Design the neck that carries a humanoid's upper body, about 15 kg, on its pelvis, and holds the waist drive. Landings reach 3 g, and the drive gives 150 N m.

Heights are from the pelvis posts, x to the rear from the waist axis. The posts have M5 threads at (−38, ±45) and (59, ±9). The drive, 94 mm across, hangs inside with its mounting face at 69 and its end at 0. It takes six M4 screws on 84 mm, the first at 30°, and three 5 mm dowels on 84 mm, the first at 60°. Its 66 mm bearing stands 2 mm out of that face and must be clamped by its outer ring; a 53.6 mm hub turns inside. The plugs leave at 60°, 30 mm wide, up to height 11.

The torso's underside turns at 77. Two lugs on it, 37° wide, fore and aft inside a 75 mm circle, hang down to 74.4. The neck must stop them at ±53°, under full torque. Covers leave a 110 mm hole from height 18 up. We need 50 a year.

Nearly all of this is a round tube with a lid, so I turn it from 7075 tube and mill feet, notch, stops and holes.

The bore is 96 mm, 1 mm clear of the drive. Outside, the neck is 108 mm at most, to pass the covers. Torsion hardly loads the wall: at its thinnest, 1.5 mm, 150 N m gives 150,000 / (2 × 8580 × 1.5) = 6 MPa.

The lid is 5 mm thick. From below it has a 66 mm seat, 1.97 mm deep, so the screws nip the bearing's outer ring before the faces close. The hole above is 61 mm and clears the hub.

Two lugs stand on the lid at the sides, each 37° wide, so they meet the torso's lugs after 90 − 37 = 53°. Each takes 150 / (2 × 0.034) = 2.2 kN on a face of 7 × 2.2 mm, or 143 MPa. They're 2.6 mm high and pass under the torso with 0.4 mm to spare.

The foot flange is cut back to four feet. A notch of 34 × 17 mm lets the plugs out.

CAD program (FreeCAD, mm):

```python
"""Waist housing. x and y are from the waist axis; z is from the hip axes, so the pelvis posts end at z = 182."""

import math
import FreeCAD as App
import Part
from FreeCAD import Vector


def polar(r, angle, at=(0, 0)):
    return at[0] + r * math.cos(math.radians(angle)), at[1] + r * math.sin(math.radians(angle))


def circle_of(count, d, first=0, at=(0, 0)):
    return [polar(d / 2, first + 360 * k / count, at) for k in range(count)]


WAIST_X = -52
RANGES = {"waist": (-50, 50), "hip yaw": (-25, 25), "hip roll": (-20, 20), "hip pitch": (-45, 100), "knee": (0, 130), "ankle": (-40, 40),
          "shoulder pitch": (-90, 90), "shoulder roll": (0, 90), "arm yaw": (-60, 60), "elbow": (0, 120)}
CLEAR = {2.5: 2.9, 3: 3.4, 4: 4.5, 5: 5.5, 6: 6.6}
LEAD_IN = 0.4
NIP = 0.03  # clamp rings and mounting faces are finished to suit each crossed roller bearing, so that the screws squeeze both its rings by this much
MOUNT_Z = 3  # a drive's mounting face lies this far behind its output face
SMALL_D = 94
SMALL_OUTPUT = dict(bearing=(50, 66, 8), face=0, mount=MOUNT_Z, clamp=53.6, lip=61, bolt=5, grip=4, bolts=circle_of(6, 38, 30), dowel=[polar(19, 180)])
CLAMP_RING = 1
SLIP = 0.01
SMALL_MOUNT = circle_of(6, 84, 30)
SMALL_DOWELS = circle_of(3, 84)
POST_TOP = 182
WAIST_FACE, WAIST_PLUGS, NECK_D = 254, 60, 112
WAIST_OVERRUN, WAIST_STOP_D, WAIST_STOP = 3, 75, 2.6
WAIST_RELIEF = [(SMALL_D + 2, 224), (103, 228), (103, 246), (SMALL_D + 2, 250)]
WAIST_FEET = [(WAIST_X + x, y) for x, y in ((-38, -45), (-38, 45), (59, -9), (59, 9))]
ORIGIN = Vector(0, 0, 0)
AXIS = Vector(0, 0, 1)


def tangents(circles):
    """The direction of the outward normal on each straight of a band round circles."""
    return [math.degrees(math.atan2(b[1] - a[1], b[0] - a[0]) - math.acos((a[2] - b[2]) / math.dist(a[:2], b[:2]))) for a, b in zip(circles, circles[1:] + circles[:1])]


def wrap(stations, z):
    """The face inside a band laid anticlockwise round circles (x, y, r), at height z."""
    normals, bends = tangents(stations), []
    for k, (x, y, r) in enumerate(stations):
        sweep = (normals[k] - normals[k - 1]) % 360
        bends.append([Vector(*polar(r, normals[k - 1] + sweep * f, (x, y)), z) for f in (0, 0.5, 1)])
    edges = []
    for bend, after in zip(bends, bends[1:] + bends[:1]):
        edges.append(Part.Arc(*bend).toShape())
        edges.append(Part.LineSegment(bend[-1], after[0]).toShape())
    return Part.Face(Part.Wire(edges))


def drill(spots, d, z0, z1):
    """The cylinders to cut away for holes between two heights."""
    return [Part.makeCylinder(d / 2, z1 - z0, Vector(x, y, z0)) for x, y in spots]


def turn(profile, edge=LEAD_IN):
    """Revolves (diameter, z) corners, listed up the outside and down the bore; square outer corners get a lead-in."""
    points, corners = [Vector(d / 2, 0, z) for d, z in profile], []
    for k, p in enumerate(points):
        a, b = points[k - 1] - p, points[(k + 1) % len(points)] - p
        if abs(a.dot(b)) < 1e-6 and b.cross(a).y < 0 and min(a.Length, b.Length) > 2.4 * edge:
            corners += [p + way * (edge / way.Length) for way in (a, b)]
        else:
            corners.append(p)
    face = Part.Face(Part.makePolygon(corners + corners[:1]))
    return face.revolve(ORIGIN, AXIS, 360)


def steps(z, *lands):
    """Profile corners of a row of diameters: (d, the z where it ends), starting at z."""
    corners = []
    for d, end in lands:
        corners, z = corners + [(d, z), (d, end)], end
    return corners


def grooved(d, root, width, starts):
    return [land for z in starts for land in ((d, z), (root, z + width))]


def turned_by(spots, angle):
    return [polar(math.hypot(*p), math.degrees(math.atan2(p[1], p[0])) + angle) for p in spots]


def drive_seat(output, seat, through):
    """What a small drive bolts to: the bore for its bearing, and the lip that clamps the outer ring."""
    deep = output["mount"] - output["face"] - CLAMP_RING - NIP
    return drill([(0, 0)], output["bearing"][1] + SLIP, seat, seat + deep) + drill([(0, 0)], output["lip"], seat, through)


def waist_stops(angle, z):
    """Two opposite lugs, whose flanks run through the waist's axis."""
    half = (90 - RANGES["waist"][1] - WAIST_OVERRUN) / 2
    bore = Part.makeCylinder(SMALL_OUTPUT["clamp"] / 2, WAIST_STOP, Vector(0, 0, z))
    lug = Part.makeCylinder(WAIST_STOP_D / 2, WAIST_STOP, Vector(0, 0, z), AXIS, 2 * half).cut(bore)
    return [lug.rotated(ORIGIN, AXIS, a - half) for a in (angle, angle + 180)]


seat, feet = WAIST_FACE - MOUNT_Z, [(x - WAIST_X, y) for x, y in WAIST_FEET]
part = turn(steps(POST_TOP, (134, POST_TOP + 5), (99.5, 223), *grooved(NECK_D - 4, NECK_D - 6, 2, (236,)), (NECK_D - 4, seat + 5))
            + steps(seat + 5, (SMALL_OUTPUT["clamp"], seat)) + [(SMALL_D + 2, seat), *reversed(WAIST_RELIEF), (SMALL_D + 2, POST_TOP)])
part = part.fuse(waist_stops(90, seat + 5)).removeSplitter()
for bore in drive_seat(SMALL_OUTPUT, seat, seat + 5 + WAIST_STOP):
    part = part.cut(bore)

flange = wrap([(*feet[2], 6), (*feet[3], 6), (0, 0, 55), (*feet[1], 6.5), (0, 0, 55), (*feet[0], 6.5), (0, 0, 55)], POST_TOP).extrude(Vector(0, 0, 5))
part = part.cut(Part.makeCylinder(70, 5, Vector(0, 0, POST_TOP)).cut(flange))

holes = drill(turned_by(SMALL_MOUNT, WAIST_PLUGS), CLEAR[4], seat, seat + 5)
holes += drill(turned_by(SMALL_DOWELS, WAIST_PLUGS), 5 + SLIP, seat, seat + 5)
holes += drill(feet, CLEAR[5], POST_TOP, POST_TOP + 5)
part = part.cut(holes)

plugs = Part.makeBox(20, 34, 17, Vector(40, -17, POST_TOP))  # for the waist drive's plugs
part = part.cut(plugs.rotated(ORIGIN, AXIS, WAIST_PLUGS))

result = part.removeSplitter()
Part.show(result)
```
